An operator fills this tray with at least 75 electronic parts, 4.0 x 4.0 mm and up to 1 g, which static and scratches can damage, and a vacuum nozzle 3 mm across then lifts them out one by one. The tray drops into a nest pocket 74.2 mm square and 5 mm deep, where two spring balls, 2.5 mm above the pocket's floor, push it into one corner with about 4 N each; a pin 2 mm thick and 3 mm high, 34 mm to the right of the tray's centre and 6.4 mm behind it, must let it seat one way round only. No part may lie more than 0.075 mm off its place, the nozzle comes down to 2.8 mm above the pocket's floor, and 80 trays a year do not justify a mould.

Antistatic acetal suits parts that dislike static and scratches, and it mills cleanly, which 80 trays a year without a mould call for.

- **Cells:** 4.15 mm square, so a 4.0 mm part can shift by 0.075 mm either way. A cutter leaves round corners that would hold a square part off the walls, so each corner is relieved with a 1.2 mm circle.
- **Depth:** 2.5 mm in a 5 mm plate. The cell's floor is 0.3 mm below the nozzle's lowest point, so an empty cell is not struck.
- **Number:** a 10 x 10 grid at 6.4 mm pitch leaves ribs of 2.25 mm, or 1.7 mm between the relieved corners. The centre and six 3 mm holes take twelve places; 88 cells remain.
- **Outline:** 74 mm square, 0.2 mm under the pocket, so it drops in by hand and the balls take up the play.
- **Key:** a blind hole of 2.5 mm underneath clears the 2 mm pin. The pin sets the direction, and the corner sets the position.

The part in FreeCAD (millimetres):

```python
"""Tray."""

import math
import FreeCAD as App
import Part
from FreeCAD import Vector

UP = Vector(0, 0, 1)
TRAY_SIZE = 74
TRAY_T = 5
TRAY_CELLS = 10
TRAY_PITCH = 6.4
TRAY_HOLE_D = 3
TRAY_KEY = Vector(34, 6.4, 0)
TRAY_KEY_PROUD = 3
TRAY_KEY_HOLE = 2.5
TRAY_HOLES = [(x, y) for x in (-30, 0, 30) for y in (-32, 32)]
CELL_W = 4.15
CELL_DEPTH = 2.5
CELL_RELIEF_D, CELL_RELIEF_APART = 1.2, 3.5  # the cells' corners are cut free for the part's


def make_cell():
    """One cell's pocket, with its floor's centre at the origin."""
    half = CELL_W / 2
    centre = CELL_RELIEF_APART / 2
    r = CELL_RELIEF_D / 2
    end = centre - math.sqrt(r**2 - (half - centre) ** 2)  # where a side runs into the relief
    far = centre + r * math.sqrt(0.5)
    side = Part.LineSegment(Vector(half, -end, 0), Vector(half, end, 0)).toShape()
    relief = Part.Arc(Vector(half, end, 0), Vector(far, far, 0), Vector(end, half, 0)).toShape()
    edges = [e.rotated(Vector(0, 0, 0), UP, turn) for turn in (0, 90, 180, 270) for e in (side, relief)]
    return Part.Face(Part.Wire(edges)).extrude(UP * CELL_DEPTH)


def make_tray():
    """88 cells for parts of 4 x 4; none lies at the middle or at the six 3 mm through holes."""
    edge = TRAY_PITCH * (TRAY_CELLS - 1) / 2
    steps = [TRAY_PITCH * k - edge for k in range(TRAY_CELLS)]
    cells = [(x, y) for x in steps for y in steps if all(math.dist((x, y), free) > TRAY_PITCH for free in [(0, 0), *TRAY_HOLES])]

    tray = Part.makeBox(TRAY_SIZE, TRAY_SIZE, TRAY_T, Vector(-TRAY_SIZE / 2, -TRAY_SIZE / 2, 0))
    tray = tray.makeFillet(1.5, [e for e in tray.Edges if abs(e.Length - TRAY_T) < 1e-6])

    cell = make_cell()
    cuts = [cell.translated(Vector(x, y, TRAY_T - CELL_DEPTH)) for x, y in cells]
    cuts += [Part.makeCylinder(TRAY_HOLE_D / 2, TRAY_T, Vector(x, y, 0)) for x, y in TRAY_HOLES]
    cuts.append(Part.makeCylinder(TRAY_KEY_HOLE / 2, TRAY_KEY_PROUD + 0.5, TRAY_KEY))
    return tray.cut(Part.makeCompound(cuts))


result = make_tray()
Part.show(result)
```
